Rotor shaft of a servo motor. Datum: mounting face, z = 0, plus toward the driven end.

- Driven end: 24 k6 x 50, key 8 x 7 x 40 centred at z 25, M8 centre thread
- Lip seal for 30 h11, z -4 to -11
- Front bearing: bore 30, z -17 to -33, held by a 30 x 1.5 circlip
- Rotor sleeve, z -37 to -174: bored 32, and 30 over its last 20 mm
- Brake hub: bore 25, z -180 to -198, key 8 x 7 x 14 centred at z -190, no play
- Brake spacer: z -198 to -216.5, bored 25, and 20.1 over its last 5 mm; a 0.5 mm shim fills the gap to the rear bearing
- Rear bearing: bore 20, z -217 to -231
- Resolver spacer: bore 12.8, z -231 to -236
- Resolver: bore 12.7, z -236 to -261, then an M12 x 1 nut 6 mm high, which clamps everything back to the brake hub
- 1 kN radial at z 25, 43 Nm peak, 3,500 rpm
- 6,000 a year

Sleeve, brake hub, rear bearing and resolver go on from the rear, so the diameters step down that way from a 37 mm collar. The shaft is C45, turned from both ends, with its seats ground between centres.

The worst section is the inner end of the output keyway. There 1 kN bends with 20 Nm, and a 20 mm core sees 26 MPa of bending and 27 of shear, 54 combined. C45 carries that easily.

The sleeve's lands are 32.04 and 30.04 mm, a press of 0.04 without a key. Being stepped, both bite only over the last 25 mm or so of travel; the waist between them is 31.5 and stays free.

The seal track is 29.9 mm, within h11, so the 30 mm bearing passes without scratching it. It is induction hardened and has a 20° lead-in for the lip. The brake seat is 0.03 over size, against play, and its shoulder at z -180 takes the nut's clamping.

The part in OpenSCAD (millimetres):

```openscad
// Shaft.

$fn = 96;
eps = 0.01;

LEAD = 0.5;  // lead-in chamfer
PLAY = 0.04;  // comes off the brake seat's 25 mm where the spacer slides on
PITCH = 1.25;  // M8
DRILL_POINT = 140;
FRONT_BEARING = [30, 62, 16];
FRONT_BEARING_AT = -17;
STACK_AT = -42;
MAGNET_L = 24;
MAGNET_PLAY = 0.2;
ROWS = 5;
CAGE_T = 1;
ROW_PITCH = CAGE_T + MAGNET_L + MAGNET_PLAY;
SLEEVE_L = ROWS * ROW_PITCH + CAGE_T;
// the sleeve slides on freely until both lands bite: 35 kN of press, 500 Nm
FRONT_LAND = 32;
REAR_LAND = 30;
LAND_L = 20;
ROTOR_PRESS = 0.04;
RING_T = 5;
SHAFT_D = 24;
SHAFT_L = 50;
K_FIT = 0.01;
CENTRE_D = 8;
CENTRE_THREAD = 19;
CENTRE_CONE = 12;
COLLAR_D = 37;
WAIST_D = 31.5;
// the seal's track lies low in 30 h11, so that the bearing passes clear over it; both it and its lead-in cone to DIN 3760
TRACK_D = 29.9;
TRACK_AT = -13;
TRACK_LEAD_D = 27.3;
TRACK_LEAD = 20;
KEY_H = 7;
KEYWAY_W = 7.97;
KEYWAY_DEPTH = 4;
KEYWAY_PLAY = 0.2;
// the hub takes the key before it reaches its press fit
BRAKE_SEAT = 25;
BRAKE_PRESS = 0.03;
BRAKE_LAND = 11;
KEYS = [  // length, station, seat diameter
    [40, 25, SHAFT_D],  // output
    [14, -190, BRAKE_SEAT],  // brake
];
TAIL_D = 12.7;
NUT_D = 12;
TAIL_AT = -270;
CLIP_GROOVE = 28.6;
CLIP_T = 1.5;
CLIP_PLAY = 0.1;
REAR_BEARING = [20, 47, 14];
REAR_BEARING_AT = -217;
BRAKE_HUB_AT = -180;
BRAKE_HUB_L = 18;
SHIM_T = 0.5;
SPACER_FOOT = 5;
SPACER_AT = BRAKE_HUB_AT - BRAKE_HUB_L;
SPACER_L = SPACER_AT - REAR_BEARING_AT - SHIM_T;
RESOLVER_L = 25;
RESOLVER_AT = -236;

COLLAR_FRONT = FRONT_BEARING_AT - FRONT_BEARING[2];
COLLAR_REAR = STACK_AT + RING_T;
REAR_CLIP_AT = REAR_BEARING_AT - REAR_BEARING[2];
NUT_AT = RESOLVER_AT - RESOLVER_L;
REAR_LAND_Z = LAND_L - SLEEVE_L - RING_T;  // in the sleeve
STEPS = [  // diameter, rear end, lead-in depth, lead-in angle
    [SHAFT_D + K_FIT, 0, 1, 45],  // end
    [TRACK_D, TRACK_AT, (TRACK_D - TRACK_LEAD_D) / 2, TRACK_LEAD],  // seal track
    [FRONT_BEARING[0] + K_FIT, COLLAR_FRONT, 1, 15],  // front bearing
    [COLLAR_D, COLLAR_REAR, 0, 45],  // collar
    [FRONT_LAND + ROTOR_PRESS, COLLAR_REAR - LAND_L - 2, 1, 15],  // front land
    [WAIST_D, STACK_AT + REAR_LAND_Z + 2, 1, 60],  // waist
    [REAR_LAND + ROTOR_PRESS, BRAKE_HUB_AT, LEAD, 45],  // rear land
    [BRAKE_SEAT + BRAKE_PRESS, BRAKE_HUB_AT - BRAKE_LAND, 1, 15],  // brake
    [BRAKE_SEAT - PLAY, SPACER_AT - SPACER_L + SPACER_FOOT + 1, LEAD, 45],  // spacer
    [REAR_BEARING[0] + K_FIT, REAR_CLIP_AT + LEAD, LEAD, 45],  // rear bearing
    [TAIL_D - 0.02, NUT_AT + 1, LEAD, 45],  // resolver
    [NUT_D, TAIL_AT, 1, 45],  // thread
];
GROOVES = [  // diameter, front, rear
    [CLIP_GROOVE, FRONT_BEARING_AT + CLIP_T, FRONT_BEARING_AT - CLIP_PLAY],
    [NUT_D - 1.6, NUT_AT + 1, NUT_AT - 1],
];
TAIL_CENTRE = 4;

function drill_tip(d) = d / 2 / tan(DRILL_POINT / 2);

// Depth of the full core diameter under a blind thread.
function drill_depth(thread) = thread + 1.6 * PITCH;

function step_radius(i) = i < 0 || i >= len(STEPS) ? 0 : STEPS[i][0] / 2;

// The corners of one step, with a lead-in no deeper than the step is high.
function step_corners(i) =
    let (
        r = step_radius(i),
        front = i == 0 ? SHAFT_L : STEPS[i - 1][1],
        rear = STEPS[i][1],
        foot = max(r - STEPS[i][2], min(step_radius(i - 1), step_radius(i + 1))),
        run = (r - foot) / tan(STEPS[i][3])
    )
    front > COLLAR_FRONT
        ? [[foot, front], [r, front - run], [r, rear]]
        : [[r, front], [r, rear + run], [foot, rear]];

function without_repeats(points) =
    [for (i = [0 : len(points) - 1])
        if (i == 0 || norm(points[i] - points[max(i - 1, 0)]) > 1e-6) points[i]];

// From the shaft end to the tail, with a lead-in on each step.
function shaft_outline() =
    without_repeats([for (i = [0 : len(STEPS) - 1]) each step_corners(i)]);

// Half section of a blind tapped hole, from y = 0 down.
module tapped_hole_section(d, thread) {
    core = d - PITCH;
    depth = drill_depth(thread);
    polygon([
        [0, eps], [d / 2, eps], [d / 2, -thread], [core / 2, -thread],
        [core / 2, -depth], [0, -depth - drill_tip(core)]
    ]);
}

module shaft_section() {
    difference() {
        polygon(concat(
            [[0, SHAFT_L]],
            shaft_outline(),
            [[TAIL_CENTRE / 2, TAIL_AT], [0, TAIL_AT + TAIL_CENTRE / 2 / tan(30)]]
        ));
        for (g = GROOVES)
            translate([g[0] / 2, g[2]])
                square([(COLLAR_D - g[0]) / 2, g[1] - g[2]]);
        translate([0, SHAFT_L]) {
            tapped_hole_section(CENTRE_D, CENTRE_THREAD);
            polygon([
                [0, eps], [CENTRE_CONE / 2, eps], [CENTRE_CONE / 2, 0],
                [0, -CENTRE_CONE / 2 / tan(30)]
            ]);
        }
    }
}

module keyway(length, station, seat) {
    translate([seat / 2 - KEYWAY_DEPTH, 0, station])
        rotate([90, 0, 90])
            linear_extrude(KEY_H)
                hull()
                    for (side = [-1, 1])
                        translate([0, side * (length + KEYWAY_PLAY - KEYWAY_W) / 2])
                            circle(d = KEYWAY_W);
}

difference() {
    rotate_extrude() shaft_section();
    for (key = KEYS)
        keyway(key[0], key[1], key[2]);
}
```
